Heat and stirring speed on a laboratory heater are each set by hand through 300°, often with gloves on, and the setting must be readable at arm's length.
- Shaft: 6 mm, split, 18 splines with a 5.5 mm root. It ends 13.3 mm in front of the panel and is splined down to the bush.
- Bush: M8, ending 5.3 mm in front of the panel, with a nut 10 mm across flats and 2 mm thick.
- The panel is a cylinder of 100 mm radius with its axis upright. A ledge of the housing begins 25 mm above the shaft.
- Torque: 12 N mm in general, 50 N mm at the switch's click, 60 N mm at the stop.
- It goes on by hand, without tools, and stays on. Wiped with 70% ethanol.
- 12,000 a year, two per unit.

At 26 mm across, the stop's 60 N mm needs 60/13 = 4.6 N at the rim, easy with gloves. Thirty flutes, 0.7 mm deep, give grip. A 1 mm wide rib on the dome points to the setting.

The knob is moulded in unfilled PBT with a side wall of 2 mm. Its side narrows to 24 mm over 11 mm, and the flutes follow that slope and run out at the top, so it leaves a plain two-part mould.

Inside, a 9 mm boss starts 5.5 mm above the rim and clears the bush. Its socket has the shaft's 18 splines. At the mouth their crests stand on 5.3 mm, a 0.2 mm squeeze on the shaft's root, while the grooves at 6.1 mm are clear; the draft tightens both toward the shaft's end. The split shaft springs, and a conical lead-in starts it.

The boss decides the plastic. The squeeze keeps it stretched, by up to 0.2/5.3 = 3.8% at the mouth less what the shaft gives, and ABS under lasting stress can crack where ethanol creeps in, so the knob could work loose. PBT withstands alcohol. It must be unfilled, as glass-filled PBT breaks at 2 to 3%. The mould is cut for PBT's shrinkage, nearly 2% against about 0.5% for ABS.

The socket's ceiling, 12 mm above the rim, meets the shaft's end. That stops the rim about 1.25 mm from the panel, so it can't rub.

The part in FreeCAD (millimetres):

```python
"""Knob, moulded in unfilled PBT. The origin lies on the shaft's axis in the plane of the rim, 1.25 mm in front of the panel; z points away from the panel."""

import FreeCAD as App
import Part
from FreeCAD import Vector
from math import atan, cos, degrees, radians, sin, sqrt, tan

SHEET = 0.8
PAN_R = 100
PAN_IN = PAN_R - SHEET
M8_WASHER = 0.5
KNOB_R = 101.5
SEAT_R = sqrt(PAN_IN**2 - 6**2)  # where a 12 mm toothed washer meets the curved wall, which is bare there to earth lamps and potentiometers
POT_R = SEAT_R - M8_WASHER
KNOB_D, KNOB_FRONT_D, KNOB_SIDE, KNOB_H, KNOB_WALL = 26, 24, 11, 14.5, 2
FLUTES, FLUTE_D, FLUTE_Z = 30, 1.6, 2
BOSS_D, BOSS_Z, KNOB_GRIP, KNOB_EASE = 9, 5.5, 0.2, 0.1
SHAFT_D = 6
SHAFT_ROOT = 5.5
SHAFT_TEETH = 18
SHAFT_L = 15
ORIGIN, UP = Vector(0, 0, 0), Vector(0, 0, 1)


def round_at(angle, r):
    return Vector(r * sin(radians(angle)), -r * cos(radians(angle)), 0)


def splines(*diameters):
    return [round_at(180 * k / SHAFT_TEETH, diameters[k % 2] / 2) for k in range(2 * SHAFT_TEETH)]


def arc(start, middle, end):
    return Part.Arc(start, middle, end).toShape()


def tangent_arc(start, end, tangent):
    """Arc of less than half a turn that leaves start along tangent."""
    chord = end - start
    along = Vector(tangent).normalize()
    across = (chord - along * chord.dot(along)).normalize()
    r = chord.dot(chord) / (2 * chord.dot(across))
    centre = start + across * r
    return arc(start, centre + ((start + end) * 0.5 - centre).normalize() * r, end)


def spline_hole(points, z, top, taper, start):
    """Splined hole that narrows from points at z up to top, with its roots rounded; it is made from start upwards."""
    count = len(points)

    def side(k, height):
        p, q = points[k], points[(k + 1) % count]
        along = (q - p).normalize()
        inward = Vector(-along.y, along.x, 0)
        inset = (height - z) * tan(radians(taper))
        ends = []
        for point, is_tip in ((p, k % 2 == 0), (q, k % 2 == 1)):
            if is_tip:
                moved = point + point * (inset / point.dot(inward))
            else:
                moved = point + inward * inset
            ends.append(moved + Vector(0, 0, height))
        return ends

    def end_face(sides, height):
        inset = (height - z) * tan(radians(taper))
        edges = []
        for k in range(count):
            edges.append(Part.LineSegment(sides[k][0], sides[k][1]).toShape())
            if k % 2 == 0:
                root = points[k + 1]
                middle = root * (1 - inset / root.Length) + Vector(0, 0, height)
                edges.append(arc(sides[k][1], middle, sides[k + 1][0]))
        return Part.Face(Part.Wire(edges))

    low = [side(k, start) for k in range(count)]
    high = [side(k, top) for k in range(count)]
    faces = [end_face(low, start), end_face(high, top)]
    for k in range(count):
        faces.append(Part.Face(Part.makePolygon([low[k][0], low[k][1], high[k][1], high[k][0], low[k][0]])))
        if k % 2 == 0:
            centre = points[k + 1] + Vector(0, 0, top)
            angle = (high[k + 1][0] - centre).getAngle(high[k][1] - centre)
            line = Part.LineSegment(low[k + 1][0], high[k + 1][0]).toShape()
            faces.append(line.revolve(centre, UP, degrees(angle)))
    shell = Part.makeShell(faces)
    shell.sewShape()
    return Part.makeSolid(shell)


rim, front = KNOB_D / 2, KNOB_FRONT_D / 2
ceiling = POT_R + SHAFT_L - KNOB_R  # the shaft's end bears here
fillet = 1.5

# inner corner of the section
slope = Vector(BOSS_D / 2 + 1, 0, ceiling)
corner = Vector(front - KNOB_WALL, 0, KNOB_SIDE - 0.6)
foot = Vector(rim - KNOB_WALL, 0, 0)
to_slope = (slope - corner).normalize()
to_foot = (foot - corner).normalize()
half = to_slope.getAngle(to_foot) / 2
inner_start = corner + to_slope * (fillet / tan(half))
inner_middle = corner + (to_slope + to_foot).normalize() * (fillet / sin(half) - fillet)
inner_end = corner + to_foot * (fillet / tan(half))

# outer corner, between the side and the domed front
apex = Vector(0, 0, KNOB_H)
rise = KNOB_H - KNOB_SIDE
dome_r = (front**2 + rise**2) / (2 * rise)
dome_centre = Vector(0, 0, KNOB_H - dome_r)
edge = Vector(rim, 0, 0)
along = (Vector(front, 0, KNOB_SIDE) - edge).normalize()
inward = Vector(-along.z, 0, along.x)
offset = edge + inward * fillet - dome_centre
b = offset.dot(along)
centre = dome_centre + offset + along * (sqrt(b**2 - offset.dot(offset) + (dome_r - fillet)**2) - b)
outward = (centre - dome_centre).normalize()
outer_start = centre - inward * fillet
outer_middle = centre + (outward - inward).normalize() * fillet
outer_end = centre + outward * fillet

section = Part.Wire(
    Part.makePolygon([apex, Vector(0, 0, ceiling), slope, inner_start]).Edges
    + [arc(inner_start, inner_middle, inner_end)]
    + Part.makePolygon([inner_end, foot, edge, outer_start]).Edges
    + [arc(outer_start, outer_middle, outer_end), tangent_arc(apex, outer_end, Vector(1, 0, 0))]
)
knob = Part.Face(section).revolve(ORIGIN, UP, 360)

flute = Part.makeCylinder(FLUTE_D / 2, KNOB_H, Vector(0, 0, FLUTE_Z))
flute.rotate(ORIGIN, Vector(0, 1, 0), -degrees(atan((rim - front) / KNOB_SIDE)))
flute.translate(Vector(rim + 0.1, 0, 0))
knob = knob.cut([flute.rotated(ORIGIN, UP, 360 * k / FLUTES) for k in range(FLUTES)])

# pointer rib
points = [
    Vector(-0.5, y, z)
    for y, z in ((0, KNOB_H - 0.1), (0, ceiling + 0.5), (front - 1.5, KNOB_SIDE), (front - 0.8, KNOB_SIDE), (front - 0.9, KNOB_SIDE + 1.3))
]
outline = Part.Wire(Part.makePolygon(points).Edges + [tangent_arc(points[0], points[-1], Vector(0, 1, 0.1))])
rib = Part.Face(outline).extrude(Vector(1, 0, 0))
knob = knob.fuse(rib).removeSplitter()

boss = Part.makeCone(BOSS_D / 2 - 0.2, BOSS_D / 2, ceiling + 0.5 - BOSS_Z, Vector(0, 0, BOSS_Z))
knob = knob.fuse(boss).removeSplitter()
knob = knob.cut(Part.makeCone(SHAFT_D / 2 + 0.3, SHAFT_D / 2 - 0.5, 0.8, Vector(0, 0, BOSS_Z)))  # lead-in

# the first 0.2 mm of the splines lies within the lead-in
teeth = splines(SHAFT_D + KNOB_EASE, SHAFT_ROOT - KNOB_GRIP)
knob = knob.cut(spline_hole(teeth, BOSS_Z, ceiling, 0.6, BOSS_Z + 0.2))

result = knob.removeSplitter()
Part.show(result)
```
